In a palletizing robot, a vertical lift runs on two profile rails. This part carries both rails and ties them to the machine's frame. 600 a year, indoors.

Sizes are from the middle of its bottom edge.
- Rails: size 30, foot 28 mm wide, 920 mm long, 380 mm apart, parallel and in one plane. Each has twelve M8 screws at 80 mm pitch, the first 33 mm up; they reach 16 mm past the rail's foot.
- Frame: two welded side plates, inner faces 450 mm apart. Each has six holes for M10, at heights of 75 to 875 mm in steps of 160, 9 mm behind the plane of the rails' feet.
- On top, at 935 mm, lies a stop bar with M10 screws at ±50 and ±150 mm, in the same plane as the side screws.
- Each of four guide blocks loads its rail with up to 5 kN, square to the plate or sideways.
- The rails' alignment must survive assembly into a welded frame.

The rails need one true plane, and the frame around them is welded and therefore isn't true. So I keep this plate out of the welding: it is bolted in after its seats are milled.

It is laser cut from 25 mm S235, 446 x 935 mm. That leaves 2 mm on each side of the 450 mm gap for shims, so tightening the screws doesn't bend the plate or pull the side plates in.

Both rail seats are milled in one set-up, 28.1 mm wide and 4 mm deep. The step sets the rails parallel and backs them against side load. The 21 mm left under them gives the M8 screws full thread.

A size 30 rail has chamfered lower edges and needs a shoulder of 3 to 5 mm; a step of 1 mm would barely touch its flank. At 4 mm the step also stays 2 mm clear of the guide blocks, which run 6 mm above the rails' feet. The edge threads sit 12 mm from the back, which keeps them 9 mm behind the rails' feet. Each rail is pressed against the outer step while its screws are tightened, because 0.1 mm of play would let it stand askew.

The rails' centre lines run 33 mm from the edges, so the blocks' 5 kN goes into the side plates over a short lever. Twelve M10 threads in the side edges and four in the top edge take the frame and the stop bar. Four plain 6.6 mm holes hold the plate down on the mill.

CAD program (FreeCAD, mm):

```python
"""Rail plate. Bolted between the side plates, so that no weld pulls its seats.

The middle of its bottom edge is at x = 50, y = 115; its back is on z = 0, and the rails are on the +z side.
"""

import FreeCAD as App
import Part
from FreeCAD import Vector

BOND = 0.1
BASE_Z = 95
BASE_T = 20
BASE_TOP = BASE_Z + BASE_T
PLATE_SHIM_T = 2
COLUMN_X = 50
RAIL_W, RAIL_PITCH, RAIL_COUNT = 28, 80, 12
RAIL_X, RAIL_Z = (COLUMN_X - 190, COLUMN_X + 190), 588
PEDESTAL_W = 450
PEDESTAL_TOP = 1050
RAIL_PLATE_T = 25
RAIL_SEAT = 4  # a size 30 rail has chamfered lower edges, and needs a shoulder of 3 to 5
FRAME_SCREW_Z = RAIL_PLATE_T - RAIL_SEAT - 9  # side plates and stop bar have their holes 9 behind the rails' feet
PEDESTAL_BOLT_Z = range(190, PEDESTAL_TOP, 160)
PITCH = {3: 0.5, 4: 0.7, 5: 0.8, 6: 1, 8: 1.25, 10: 1.5, 12: 1.75, 16: 2}
CLEARANCE = {3: 3.4, 4: 4.5, 5: 5.5, 6: 6.6, 8: 9, 10: 11, 12: 13.5}
AIR = 0.2
DOWN = Vector(0, 0, -1)


def corners(x, y, about=(0, 0)):
    return [(about[0] + i * x, about[1] + j * y) for i, j in ((1, 1), (-1, 1), (-1, -1), (1, -1))]


def drilled(d, depth, at, into=DOWN, through=True):
    """The cutter of a plain hole that starts at a point and runs along into."""
    length = depth + (2 * AIR if through else AIR)
    return Part.makeCylinder(d / 2, length, at - into * AIR, into)


def tapped(size, depth, at, into=DOWN, through=False):
    """The cutter of a tapped hole. Threads are plain, at the major diameter."""
    thread = drilled(size, depth, at, into, through)
    if through:
        return thread
    pitch = PITCH[size]
    core = Part.makeCylinder(round(size - pitch + 0.001, 1) / 2, depth + 3 * pitch, at, into)
    return thread.fuse(core)


def cleared(size, depth, at):
    return drilled(CLEARANCE[size], depth, at)


RAIL_HOLES = [RAIL_PITCH * (k - (RAIL_COUNT - 1) / 2) for k in range(RAIL_COUNT)]
STOP_BAR_SCREWS = [COLUMN_X + x for x in (-150, -50, 50, 150)]
RAIL_PLATE_W = PEDESTAL_W - 2 * PLATE_SHIM_T
RAIL_PLATE_CLAMP = (100, 400)

middle, high = (PEDESTAL_TOP + BASE_TOP) / 2, PEDESTAL_TOP - BASE_TOP
seat_z = RAIL_PLATE_T - RAIL_SEAT

plate = Part.makeBox(RAIL_PLATE_W, high, RAIL_PLATE_T, Vector(COLUMN_X - RAIL_PLATE_W / 2, BASE_TOP, 0))

seat_w = RAIL_W + BOND
seats = [Part.makeBox(seat_w, high + 2 * AIR, RAIL_SEAT + AIR, Vector(x - seat_w / 2, BASE_TOP - AIR, seat_z))
         for x in RAIL_X]
plate = plate.cut(seats)

holes = [tapped(8, seat_z, Vector(x, RAIL_Z + z, seat_z), through=True) for x in RAIL_X for z in RAIL_HOLES]
holes += [tapped(10, 22, Vector(x, PEDESTAL_TOP, FRAME_SCREW_Z), Vector(0, -1, 0)) for x in STOP_BAR_SCREWS]
holes += [tapped(10, 20, Vector(COLUMN_X + k * RAIL_PLATE_W / 2, z, FRAME_SCREW_Z), Vector(-k, 0, 0))
          for k in (-1, 1) for z in PEDESTAL_BOLT_Z]
# hold it down on the mill
holes += [cleared(6, RAIL_PLATE_T, Vector(x, y, RAIL_PLATE_T))
          for x, y in corners(*RAIL_PLATE_CLAMP, (COLUMN_X, middle))]
plate = plate.cut(holes)

result = plate
Part.show(result)
```
